A robot's joints are set to zero by pushing a 6 mm gauge pin through one link into the next. Two of the receiving holes are in soft aluminium castings and would wear oval. Design what lines them.

Both places are alike. Measured from the casting's finished face, there is a round seat 21 mm wide and 2 mm deep, and in its floor a reamed 10 mm hole, 6 mm deep. The neighbouring link sweeps past 1.5 mm above the finished face.

The pin is pushed in by hand, a few times a year. Nothing else loads it. The surface stays bare, in indoor air. Two go into each arm, so 1,200 a year.

A bare hole that must keep its size wants a metal that neither rusts nor wears under a steel pin. Stainless 303 does both and turns cleanly from bar in one short operation, with no plating to change the bore.

The bore is 6.016 mm, for the 6 mm gauge pin. The shank is 10.04 mm, so it presses into the 10 mm hole with 0.04 mm of grip and needs no screw or glue. It is 5.5 mm long and stops short of the hole's bottom, so the head always seats first. A 0.5 mm chamfer starts it straight.

A bore of 6.00 mm would come out too tight: the grip squeezes it about 0.01 mm smaller, and a 6 mm pin can then stick. So the bore is reamed to 6.010 to 6.022 mm (F7) before the bush goes in, and the press closes it to about 6.00 to 6.01 mm.

The head is 20 mm across and 2 mm thick. It fills the seat and ends level with the casting, so the next link sweeps over it with its full clearance.

The part in CadQuery (millimetres):

```python
"""Zeroing bush. z = 0 is under the head, on the seat's floor; the casting's finished face is at z = 2."""

import cadquery as cq

LEAD = 0.5  # lead-in chamfer
GRIP = 0.02  # unit of interference: twice this goes onto the shank's diameter
GAUGE_D, BUSH_T = 6, 2  # the pin that sets J1, J2 and J3 to zero, and the head of its bushes
BORE_D = GAUGE_D + 0.016  # middle of F7, before pressing; the grip closes it by about 0.01

head = cq.Workplane("XY").circle(20 / 2).extrude(BUSH_T).faces(">Z").edges().chamfer(0.3)
shank = cq.Workplane("XY").circle((10 + 2 * GRIP) / 2).extrude(-5.5).faces("<Z").edges().chamfer(LEAD)

result = head.union(shank).faces(">Z").workplane().hole(BORE_D)
```
